Four of these, 90° apart, hold a 2.1 kg fan motor and its 0.2 kg blade behind a cooler's fan panel, of steel at least 1.5 mm thick, with a drawn venturi and at most 420 mm each way between its folded edges. Radii are from the shaft axis, depths from the panel's inner face.

- Inner end: rests on two steel ridges that cross its line, crests at R35 and R45.5, 34.9 mm deep, and is welded to both.
- Outer end: meets the 5 mm end face of a steel weld boss at R177, 3 mm deep, square to the shaft.
- Motor: 120 mm across, its face 37.9 mm deep before welding, its centre of mass 40 mm behind that face.
- Blade: 305 mm across, sweeping 40 mm deep, but 15 mm inside a 200 mm circle. Stay 10 mm clear.
- Sideways resonance of the motor above 1,950 rpm, resonance along the shaft below 1,240 rpm.
- Push along the shaft: 12.5 N per arm.
- Frost and condensate for ten years.
- 35 g each; 240,000 a year; our bender works in one plane.

Stiffness decides the section. I estimate that 4.8 mm wire puts the motor's sideways resonance at 1,970 rpm and the one along the shaft at 1,180 rpm, both to be tested. That leaves thinner wire no room; 5.5 mm could raise the second by up to 31%. The arm weighs about 30 g.

The material is cold-drawn 1018 wire, rated as S355, formed on a CNC bender and zinc plated after welding. A straight foot from R32 to R61.5 crosses both ridges and passes the motor's edge. An 18 mm knee turns it back by 56°, and one 52 mm bow carries it behind the blade, 15 mm clear. A 16.5 mm upright gives the welding clamp its grip.

The butt weld uses up 2 mm of wire, which swells into a collar 7.8 mm across and 1.2 mm long. If one end took the whole moment, stress would be 12.5 × 131.5 / 10.9 = 151 MPa, well under yield.

The model, in OpenSCAD:

```openscad
/*
Arm. X is the radius from the shaft axis. Z runs along the shaft towards the panel:
Z0 is the back of the bow, and the panel's inner face is at Z73.9.

The motor's face bears on a sheet ring, whose rib (R35) and bead (R45.5) are the two ridges.
The weld boss is on the back of a stud's flange, which seats on the panel's inner face.
*/

$fn = 96;
BEND_FN = 240; // facets of a full turn along the bends
eps = 0.01;

STAND_OFF = 37.5; // from the ring's motor face to the flange seats, as welded
SET_DOWN = 0.4; // a foot sinks so far into rib and bead: the uprights allow for it, and it is drawn touching
UPSET_L = 2; // wire that the butt weld takes up
FLASH_L = 1.2; // the collar that this wire swells into, under the flange
FLASH_R = 0.5;
SHEET = 1.5;
EMBOSS_H = 1.5; // rim bead and weld ribs stand equally high, so that an arm's foot lies on both
WIRE_D = 4.8; // keeps the motor's sway above its running speed, and its bounce along the shaft below
FOOT_AT = 32; // radius of the inner end
FOOT_Z = 41.4;
KNEE_R = 18;
KNEE_ANGLE = 56;
BOW_R = 52;
STUD_AT = 177; // the studs stand on a 250 square
END_CHAMFER = 0.3; // deburrs the free end and starts the butt weld at the other
FLANGE_T = 2;
BOSS_L = 1;
BOW_Z = WIRE_D / 2 + BOW_R;
SLOPE_L = (FOOT_Z - WIRE_D / 2 - (KNEE_R + BOW_R) * (1 - cos(KNEE_ANGLE))) / sin(KNEE_ANGLE);
FOOT_L = STUD_AT - BOW_R - (KNEE_R + BOW_R) * sin(KNEE_ANGLE) - SLOPE_L * cos(KNEE_ANGLE) - FOOT_AT;
RING_Z = FOOT_Z - WIRE_D / 2 - EMBOSS_H - SHEET;
STUD_Z = RING_Z + STAND_OFF + SET_DOWN - FLANGE_T;
ARM_TOP = STUD_Z - BOSS_L;
UPRIGHT_L = ARM_TOP - BOW_Z;
FLASH_D = WIRE_D * sqrt(1 + UPSET_L / FLASH_L); // the collar holds the upset wire

// Straight wire along +Z, with its chamfered end at Z0.
module wire_end(l) {
    r = WIRE_D / 2;
    rotate_extrude()
        polygon([[0, 0], [r - END_CHAMFER, 0], [r, END_CHAMFER], [r, l], [0, l]]);
}

// Wire bent about the origin in the XZ plane, from angle start on, counted from +X to +Z.
module bend(r, start, angle) {
    rotate([90, 0, 0])
        rotate(start)
            rotate_extrude(angle = angle, $fn = BEND_FN)
                translate([r, 0])
                    circle(d = WIRE_D, $fn = 96);
}

// An arm without its weld collar, with an upright of that length.
module bent_wire(upright_l) {
    knee = [KNEE_R * sin(KNEE_ANGLE), 0, -KNEE_R * (1 - cos(KNEE_ANGLE))];

    translate([FOOT_AT, 0, FOOT_Z])
        rotate([0, 90, 0])
            wire_end(FOOT_L + eps);

    translate([FOOT_AT + FOOT_L, 0, FOOT_Z - KNEE_R])
        bend(KNEE_R, 90 - KNEE_ANGLE, KNEE_ANGLE);

    translate([FOOT_AT + FOOT_L, 0, FOOT_Z] + knee)
        rotate([0, 90 + KNEE_ANGLE, 0])
            translate([0, 0, -eps])
                cylinder(h = SLOPE_L + 2 * eps, d = WIRE_D);

    translate([STUD_AT - BOW_R, 0, BOW_Z])
        bend(BOW_R, 270 - KNEE_ANGLE, 90 + KNEE_ANGLE);

    translate([STUD_AT, 0, BOW_Z + upright_l])
        mirror([0, 0, 1])
            wire_end(upright_l + eps);
}

module weld_collar() {
    rotate_extrude()
        hull() {
            square([FLASH_D / 2 - FLASH_R, FLASH_L]);
            for (z = [FLASH_R, FLASH_L - FLASH_R])
                translate([FLASH_D / 2 - FLASH_R, z])
                    circle(r = FLASH_R);
        }
}

module arm() {
    union() {
        translate([STUD_AT, 0, ARM_TOP - FLASH_L])
            weld_collar();
        bent_wire(UPRIGHT_L);
    }
}

arm();
```
